We need the left side of a model dozer's cab, 50 a year. Datum: x forward, y left of the centreline, z up from the ground. The cab stands on a deck at z 107 and its roof sits on top at z 219. In plan the outside runs along the rear at x 7, forward at y 47 to x 79, then slants in to (127, 22), where a flat windscreen frame is welded on. The rear panel ends at y 37. A soldered-on frame shows two side windows between x 20.5 and 68, z 161 and 211, with one clear pane behind both. A dummy door with its own window covers the slanted part. Owners lift the body, about 1 kg, by the cab, off four 8 x 3 mm magnets that hold it down with up to about 15 N each.

Seen from above, the wall is one line with two corners, so I bend rear return, side and slanted door panel from a single 1 mm DC01 sheet, 112 mm high, with 2 mm inside radii. That leaves no seam at those two corners, and the 10 mm return puts the weld to the rear panel on the back. Steel lets the neighbours be welded and the trim soldered, and is stiff enough to lift by: weight and magnets together pull about 70 N, which is under 2 N/mm² beside the windows even if this one wall takes it all. The side has one opening, x 20.5 to 68 and z 161 to 211; the bar between the two windows belongs to the frame in front, so one pane can lie flat behind. The door's opening is a plain six-cornered cut, from z 119 to 214, since the door on top gives the finer outline. Both openings are laser-cut before bending.

The model, in FreeCAD:

```python
"""Left cab wall."""

import math

import FreeCAD as App
import Part
from FreeCAD import Vector

DECK_Z = 107
SKIN = 1
CAB_Y = 47
CAB_REAR = 7
CAB_PILLAR = 79
CAB_FRONT = 128
SCREEN_Y = 22
CAB_TOP = 219
SIDE_WINDOWS = (((20.5, 161), (44, 211)), ((49, 163), (68, 210)))
DOOR_WINDOW = ((7.5, 214, 2), (47, 214, 2), (48.5, 168), (40, 119, 1), (17, 119), (7.5, 128))


def outline(*corners):
    """A polygon face in XY; a corner's third number is its radius."""
    points = [Vector(c[0], c[1], 0) for c in corners]
    bends = []
    for i, c in enumerate(corners):
        p = points[i]
        if len(c) > 2:
            r = c[2]
            a = (points[i - 1] - p).normalize()
            b = (points[(i + 1) % len(points)] - p).normalize()
            half = a.getAngle(b) / 2
            start = p + a * (r / math.tan(half))
            end = p + b * (r / math.tan(half))
            middle = p + (a + b).normalize() * (r / math.sin(half) - r)
            bends.append((start, end, Part.Arc(start, middle, end).toShape()))
        else:
            bends.append((p, p, None))
    edges = []
    last = bends[-1][1]
    for start, end, arc in bends:
        edges.append(Part.LineSegment(last, start).toShape())
        if arc:
            edges.append(arc)
        last = end
    return Part.Face(Part.Wire(edges))


def panel(low, high, r):
    """A rectangle between two corners, with rounded corners."""
    corners = (low, (high[0], low[1]), high, (low[0], high[1]))
    return outline(*[(*c, r) for c in corners])


def bent(t, r, *line):
    """Section of a sheet that lies to the left of a line, with inside radius r at each bend."""
    ways = [(Vector(*b, 0) - Vector(*a, 0)).normalize() for a, b in zip(line, line[1:])]
    near, far = [], []
    for p, a, b in zip(line, ways[:1] + ways, ways + ways[-1:]):
        q = Vector(*p, 0) + Vector(-(a + b).y, (a + b).x, 0) * (t / (1 + a.dot(b)))
        turn = a.cross(b).z
        radii = ((), ()) if abs(turn) < 1e-6 else ((r + t,), (r,)) if turn > 0 else ((r,), (r + t,))
        near.append((*p, *radii[0]))
        far.append((q.x, q.y, *radii[1]))
    return outline(*near, *reversed(far))


def opening(face, placement):
    """Cutter through the skin; the placement's z points into the cab from the wall's outside."""
    cutter = face.extrude(Vector(0, 0, 3 * SKIN)).translated(Vector(0, 0, -SKIN))
    return cutter.transformed(placement.toMatrix())


DOOR_ANGLE = math.degrees(math.atan2(CAB_Y - SCREEN_Y, CAB_FRONT - SKIN - CAB_PILLAR))
CAB_PLAN = ((CAB_FRONT - SKIN, SCREEN_Y), (CAB_PILLAR, CAB_Y), (CAB_REAR, CAB_Y))

UPRIGHT = App.Rotation(Vector(1, 0, 0), 90)
side_plane = App.Placement(Vector(0, CAB_Y, 0), UPRIGHT)
# x forward along the door, y up
door_plane = App.Placement(
    Vector(CAB_PILLAR, CAB_Y, 0), App.Rotation(Vector(0, 0, 1), -DOOR_ANGLE) * UPRIGHT
)

wall = bent(SKIN, 2, *CAB_PLAN, (CAB_REAR, CAB_Y - 10))
wall = wall.translated(Vector(0, 0, DECK_Z)).extrude(Vector(0, 0, CAB_TOP - DECK_Z))
side_window = panel(SIDE_WINDOWS[0][0], (SIDE_WINDOWS[1][1][0], SIDE_WINDOWS[0][1][1]), 3)
wall = wall.cut(opening(side_window, side_plane))
wall = wall.cut(opening(outline(*DOOR_WINDOW), door_plane))

result = wall
Part.show(result)
```
